Inside a hand brake pump, the return spring needs a seat and must be kept straight; the same piece stops the piston at the end of its stroke.

Datum is the flat floor of the bore, 18.5 mm across. The piston's face is 11.5 mm from it at rest and must stop after 10 mm. That face is a ring from 9 to 13.3 mm in diameter, round a pocket 17 mm deep. The spring is 8.4 mm outside, of 1.1 mm wire, and runs from this piece to the pocket's floor.

Two fluid drillings open in the bore's wall within 4 mm of the floor and must stay clear. Spring force is 26 to 60 N. With an empty circuit the piston can strike with 1,530 N. It works in DOT 4 fluid, and only the spring holds it in place. Yearly need: 20,000.

A headed pin does all three jobs, and cold heading in C10C steel makes it without chips. A thin phosphate coat is enough in brake fluid.

The head is 11.5 - 10 = 1.5 mm thick, which sets the stroke. At 12 mm across it meets the piston's face on a ring from 9 to 12 mm, about 49 mm². A full blow gives 1,530 / 49 = 31 MPa, low for steel. It also leaves 3.25 mm all round to the bore's wall, so fluid reaches both drillings.

The pin is 5.8 mm thick inside a spring of 6.2 mm, and its tip is tapered so the coils don't catch. It is 16 mm long: at rest it already reaches 6 mm into the piston's pocket, and at full stroke 1 mm of the pocket's depth is left.

CAD program (CadQuery, mm):

```python
"""Spring guide. z = 0 is the head's face under the spring; the bore's floor is at z = 1.5 and the pin points to -z, towards the piston."""

import cadquery as cq

GUIDE_HEAD_D, GUIDE_HEAD_T, GUIDE_D, GUIDE_L = 12, 1.5, 5.8, 16


def turned(*profile):
    """A round solid about z from its (radius, z) outline."""
    return cq.Workplane("XZ").polyline(profile).close().revolve(360, (0, 0, 0), (0, 1, 0))


GUIDE_PIN = [(0, -GUIDE_L), (GUIDE_D / 2 - 0.8, -GUIDE_L), (GUIDE_D / 2, 2 - GUIDE_L), (GUIDE_D / 2, -0.2), (GUIDE_D / 2 + 0.2, 0)]
GUIDE_HEAD = [(GUIDE_HEAD_D / 2, 0), (GUIDE_HEAD_D / 2, GUIDE_HEAD_T - 0.3), (GUIDE_HEAD_D / 2 - 0.3, GUIDE_HEAD_T), (0, GUIDE_HEAD_T)]

result = turned(*GUIDE_PIN, *GUIDE_HEAD)
```
